The body joins a drive tray's front lever to its chassis. In mm: x right and z up from the tray's centre, y back from the body's front face.

- Bay 80.5 × 16.5; right-hand slot 3.5 high, y 0–13, for keying.
- Lever: 12.4 high, enters from the front, turns 50° on a 3.5 axle at x −33.2, y 5.7; hub 8.3 high. Axle 12 long between heads 4.5 × 1.85, which stay flush. Load 255 N. The toe swings out left, y up to 14.2, and needs a stop when open.
- Lever spring's leg bears 5.3 right of and 7.3 behind the axle.
- Latch catch: right wall, y 3–5.2, z ±2.5.
- Chassis: wall at y 31.1, vented in four groups at 14 pitch across, with 0.1 spring foil on its front; two 2.2 x 8 screws from behind, x ±31, through 1.5 ears.
- Lamp cover: hooks at x −23.4, y 6, above and below; arms at x −40 to −38.8, to y 16.3.
- Light pipes: x −37.6, z ±5.
- Warning label: 63 × 10.8 × 0.1, on top, centred at x 0, y 20.8.
- Air 0.5 l/s; V-0.

The lever needs a closed, stiff box round its pivot, open at the front and airy at the back. PC-ABS V0, injection moulded with slides, gives a box 80 × 16 × 29.5 with 1.3 walls.

Bearings thicken roof and floor round the axle. Wells for the heads leave 1.6 of depth in each, so 255 N presses with 255 / (2 × 1.6 × 3.5) = 23 MPa. A web behind the pivot stops the toe at 50° and spreads into both bearings; its edges may bed in under full load.

A rib from the rear wall catches the spring's leg as the lever slides in. The mouth flares at 15° to lead the lever. Two posts, 4.8 across, reach through the ears to the chassis and take 7 mm of each screw.

A window holds the catch, and a key 2.8 high fits the bay's slot. Four openings, 12 square, pass the air at the rear, and ports there pass the light pipes.

The part in FreeCAD (millimetres):

```python
"""Body."""

from math import atan2, degrees, radians, tan

import FreeCAD as App
import Part
from FreeCAD import Vector

WIDTH = 80
HEIGHT = 16
SIDE, TOP = WIDTH / 2, HEIGHT / 2
WALL, PLAY, EDGE_R = 1.3, 0.1, 0.4
DRAFT = 0.6
CORNER_R = 1
NOSE_Y = 31.1
SHIELD_GROUP = 14
FOIL = 0.1
BODY_D, PIVOT = 29.5, (-33.2, 5.7)
SNAP_L, SNAP_W, SNAP_X, SNAP_Y = 7, 3.2, 23.4, 6
WELL_L, WELL_W, WELL_Y, WELL_FLOOR = 7, 5.2, 6.1, 5.9
TOE_WINDOW_TO = 16.5
KEEPER_Y, KEEPER_Z, PEEP_Z = (2.3, 6.6), 3, (4, 6.2)
MOUTH_L, MOUTH_ANGLE = 1.5, 15
KEY_X, KEY_Y, KEY_Z = 42.6, (7.4, 12.4), 1.4
RECESS, RECESS_GAP, UNDER_RECESS = 0.15, 0.3, (-36, 36, 10.5, 27.5)
BEARING_X, BEARING_Y, BEARING_Z = (-36.6, -29.8), (1.6, 10.6), 4.3
PORT_X, PORT_Z, AIR_WINDOW = (-38.35, -29.5), (3.7, 6.85), 12
SCREW_X = 31
SCREW_D = 2.2
SCREW_L = 8
POST_D = 4.8
WEB_X, WEB_FROM = (28.2, 29.3), 22.3
SEAT_X, SEAT_Y, SEAT_Z = -27.9, 13, 2.3  # the rib for the handle spring
STOP_X, STOP_ROOT = (-36.6, -32.1), [(-36.4, 10), (-32.3, 10), (-32.4, 15), (-34.5, 22), (-34.6, 30), (-35.6, 30), (-36.3, 15)]
STOP_NOSE = [(-5, 3), (3, 3), (3, 10.6), (-1.1, 7.4), (-1.65, 7.4), (-5, 11.4)]  # the room before it, about the pivot
STOP_Z, STOP_SPREAD, STOP_CORE, STOP_CORE_L = 3.4, 55, (-35.4, -33.5, -2.5, 2.5), 12
LABEL_R = 1.2
WARNING_LABEL, WARNING_Y = (63, 10.8), 20.8
BARB = 0.6
BARB_L = 2.6
CAP_ROOF = TOP - WALL - PLAY
ARM_X, ARM_CATCH_Y = (-40, -38.8), TOE_WINDOW_TO - BARB_L - 2 * PLAY
ARM_NOTCH = -SIDE, ARM_X[1] + 2 * PLAY, ARM_CATCH_Y - PLAY / 2, TOE_WINDOW_TO, -CAP_ROOF - BARB, CAP_ROOF + BARB
AXLE_D = 3.5
SCREWS = [(-SCREW_X, 0), (SCREW_X, 0)]

ORIGIN = Vector(0, 0, 0)
X, Y, Z = Vector(1, 0, 0), Vector(0, 1, 0), Vector(0, 0, 1)


def drafted(y0, y1, x0, x1, z0, z1, draft=DRAFT):
    """A block with these limits at y0, narrowing toward y1."""
    d = abs(y1 - y0) * tan(radians(draft))
    a0, a1, c0, c1 = x0 + d, x1 - d, z0 + d, z1 - d
    if y1 > y0:
        return Part.makeWedge(x0, y0, z0, c0, a0, x1, y1, z1, c1, a1)
    return Part.makeWedge(a0, y1, c0, z0, x0, a1, y0, c1, z1, x1)


def block(x0, x1, y0, y1, z0, z1):
    """A box between limits."""
    return Part.makeBox(x1 - x0, y1 - y0, z1 - z0, Vector(x0, y0, z0))


def prism(points, z0, z1):
    """An upright prism on an x-y outline."""
    corners = [Vector(x, y, z0) for x, y in points]
    return Part.Face(Part.makePolygon(corners + corners[:1])).extrude(Vector(0, 0, z1 - z0))


def rounded(box, radius, axis):
    """A box with its edges along the axis filleted."""
    edges = [e for e in box.Edges if abs(e.tangentAt(e.FirstParameter).dot(axis)) > 0.99]
    return box.makeFillet(radius, edges)


def body_room():
    """The hollow of the body and the notch for the toe and the lamp cover's arms, open to the front."""
    back, flare = BODY_D - WALL, MOUTH_L * tan(radians(MOUTH_ANGLE))
    room = drafted(0, back, WALL - SIDE, SIDE - WALL, WALL - TOP, TOP - WALL)
    room = room.fuse(drafted(0, TOE_WINDOW_TO, -SIDE - WALL, 2 * WALL - SIDE, WALL - TOP, TOP - WALL))
    # the flared mouth leads the handle in
    room = room.fuse(
        drafted(
            0, 2 * MOUTH_L, -SIDE - WALL, SIDE - WALL + flare, WALL - TOP - flare, TOP - WALL + flare, MOUTH_ANGLE
        )
    )
    # bearings for the axle
    bearing = drafted(BEARING_Y[1], BEARING_Y[0], *BEARING_X, BEARING_Z, TOP)
    room = room.cut(bearing).cut(bearing.mirror(ORIGIN, Z))
    # webs for the screw posts
    web = drafted(back, WEB_FROM, *WEB_X, -TOP, TOP)
    room = room.cut(web).cut(web.mirror(ORIGIN, X))
    # this rib picks up the handle spring's free leg, and winds it as the handle slides in
    room = room.cut(drafted(back, SEAT_Y, -WEB_X[1], SEAT_X, SEAT_Z, TOP))
    post_l = SCREW_L - (NOSE_Y - back)
    for x, z in SCREWS:
        tip_r = POST_D / 2 - post_l * tan(radians(DRAFT))
        room = room.cut(Part.makeCone(POST_D / 2, tip_r, post_l, Vector(x, back, z), -Y))
    # the toe's back meets the nose of this web when the handle is open
    room = room.cut(drafted(back, BEARING_Y[1], *STOP_X, -TOP, TOP))

    # the nose spreads into the bearings
    spread = BEARING_Z - STOP_Z
    reach = spread * tan(radians(STOP_SPREAD))
    outline = [(PIVOT[0] + x, PIVOT[1] + y) for x, y in STOP_NOSE]
    middle = prism(outline, -STOP_Z, STOP_Z)
    corners = [Vector(x, y, STOP_Z) for x, y in outline]
    rise = Vector(0, 0, spread)
    slopes = []
    for a, b, c in zip(corners, corners[1:] + corners[:1], corners[2:] + corners[:2]):
        along, onward = b - a, c - b
        inward = Vector(-along.y, along.x, 0).normalize()
        slope = Part.makePolygon([a, a + rise, a + rise + inward * reach, a])
        slopes.append(Part.Face(slope).extrude(along))
        if along.cross(onward).z < 0:  # a cone rounds the inner corner
            turn = degrees(along.getAngle(onward))
            start = degrees(atan2(onward.x, -onward.y))
            cone = Part.makeCone(0, reach, spread, ORIGIN, Z, turn)
            slopes.append(cone.rotated(ORIGIN, Z, start).translated(b))
    upper = prism(outline, STOP_Z, BEARING_Z).cut(slopes)
    # the lower spread keeps sharp corners
    flat = [Vector(x, y, 0) for x, y in outline]
    root = Part.makePolygon(flat + flat[:1])
    tip = root.makeOffset2D(-reach, join=2).Wires[0]
    lower = Part.makeLoft(
        [root.translated(Vector(0, 0, -STOP_Z)), tip.translated(Vector(0, 0, -BEARING_Z))], True, True
    )
    return room.fuse(middle).fuse(upper).fuse(lower)


def body_ports():
    """Ports from the rear: they form the backs of the bearings and pass the light pipes."""
    port = drafted(BODY_D, BEARING_Y[1], *PORT_X, *PORT_Z)
    ports = port.fuse(port.mirror(ORIGIN, Z))
    # they leave the stop's web joined to roof and floor
    ports = ports.cut(prism(STOP_ROOT, -TOP, TOP))
    # the web is cored
    x0, x1, z0, z1 = STOP_CORE
    d, front = STOP_CORE_L * tan(radians(DRAFT)), BODY_D - STOP_CORE_L
    # the corner axes
    a0, a1, c0, c1 = x0 + EDGE_R, x1 - EDGE_R, z0 + EDGE_R, z1 - EDGE_R
    core = Part.makeWedge(x0 + d, front, c0, c0, x0, x1 - d, BODY_D, c1, c1, x1)
    parts = [Part.makeWedge(a0, front, z0 + d, z0, a0, a1, BODY_D, z1 - d, z1, a1)]
    for i, (x, z) in enumerate([(a1, c1), (a0, c1), (a0, c0), (a1, c0)]):
        corner = Part.makeCone(EDGE_R, EDGE_R - d, STOP_CORE_L, ORIGIN, Z, 90)
        corner = corner.rotated(ORIGIN, Z, 90 * i).rotated(ORIGIN, X, 90)
        parts.append(corner.translated(Vector(x, BODY_D, z)))
    return ports.fuse(core.multiFuse(parts).removeSplitter())


narrow = SIDE - TOP * tan(radians(DRAFT))
section = [(SIDE, 0), (narrow, TOP), (-narrow, TOP), (-SIDE, 0), (-narrow, -TOP), (narrow, -TOP), (SIDE, 0)]
body = Part.Face(Part.makePolygon([Vector(x, 0, z) for x, z in section])).extrude(Vector(0, BODY_D, 0))
body = body.makeFillet(
    EDGE_R, [e for e in body.Edges if e.BoundBox.YLength > 1 and abs(e.CenterOfMass.z) > TOP / 2]
)
body = body.cut(body_room()).cut(body_ports())

# the posts reach through the ears
for x, z in SCREWS:
    body = body.fuse(Part.makeCylinder(POST_D / 2, NOSE_Y - FOIL - BODY_D, Vector(x, BODY_D, z), Y))
for x, z in SCREWS:
    body = body.cut(Part.makeCylinder(0.8 * SCREW_D / 2, NOSE_Y - WEB_FROM, Vector(x, WEB_FROM, z), Y))
for i in range(4):
    x = (i - 1.5) * SHIELD_GROUP
    window = block(
        x - AIR_WINDOW / 2, x + AIR_WINDOW / 2, BODY_D - WALL, BODY_D + WALL, -AIR_WINDOW / 2, AIR_WINDOW / 2
    )
    body = body.cut(rounded(window, CORNER_R, Y))

body = body.fuse(block(SIDE - WALL / 2, KEY_X, *KEY_Y, -KEY_Z, KEY_Z))  # keys the tray in its bay
body = body.cut(block(SIDE - 2 * WALL, SIDE, *KEEPER_Y, -KEEPER_Z, KEEPER_Z))  # window for the catch
body = body.cut(block(SIDE - 2 * WALL, SIDE, *KEEPER_Y, *PEEP_Z))
body = body.cut(block(*ARM_NOTCH))

for x in (-SNAP_X, SNAP_X):
    snap = block(x - SNAP_L / 2, x + SNAP_L / 2, SNAP_Y - SNAP_W / 2, SNAP_Y + SNAP_W / 2, -TOP, TOP)
    body = body.cut(rounded(snap, EDGE_R / 2, Z))
for side in (-1, 1):
    r, h = WELL_W / 2, (WELL_L - WELL_W) / 2
    centre = Vector(PIVOT[0], WELL_Y, side * TOP)
    p1, p2 = centre + Vector(r, -h, 0), centre + Vector(r, h, 0)
    p3, p4 = centre + Vector(-r, h, 0), centre + Vector(-r, -h, 0)
    slot = Part.Wire([
        Part.LineSegment(p1, p2).toShape(),
        Part.Arc(p2, centre + Vector(0, h + r, 0), p3).toShape(),
        Part.LineSegment(p3, p4).toShape(),
        Part.Arc(p4, centre - Vector(0, h + r, 0), p1).toShape(),
    ])
    body = body.cut(Part.Face(slot).extrude(Vector(0, 0, side * (WELL_FLOOR - TOP))))
body = body.cut(Part.makeCylinder((AXLE_D + PLAY) / 2, 2 * TOP, Vector(*PIVOT, -TOP)))

label_l, label_w = (size + 2 * RECESS_GAP for size in WARNING_LABEL)
label = block(-label_l / 2, label_l / 2, WARNING_Y - label_w / 2, WARNING_Y + label_w / 2, TOP - RECESS, TOP)
body = body.cut(rounded(label, LABEL_R + RECESS_GAP, Z))
body = body.cut(rounded(block(*UNDER_RECESS, -TOP, RECESS - TOP), CORNER_R, Z))

result = body.removeSplitter()
Part.show(result)
```
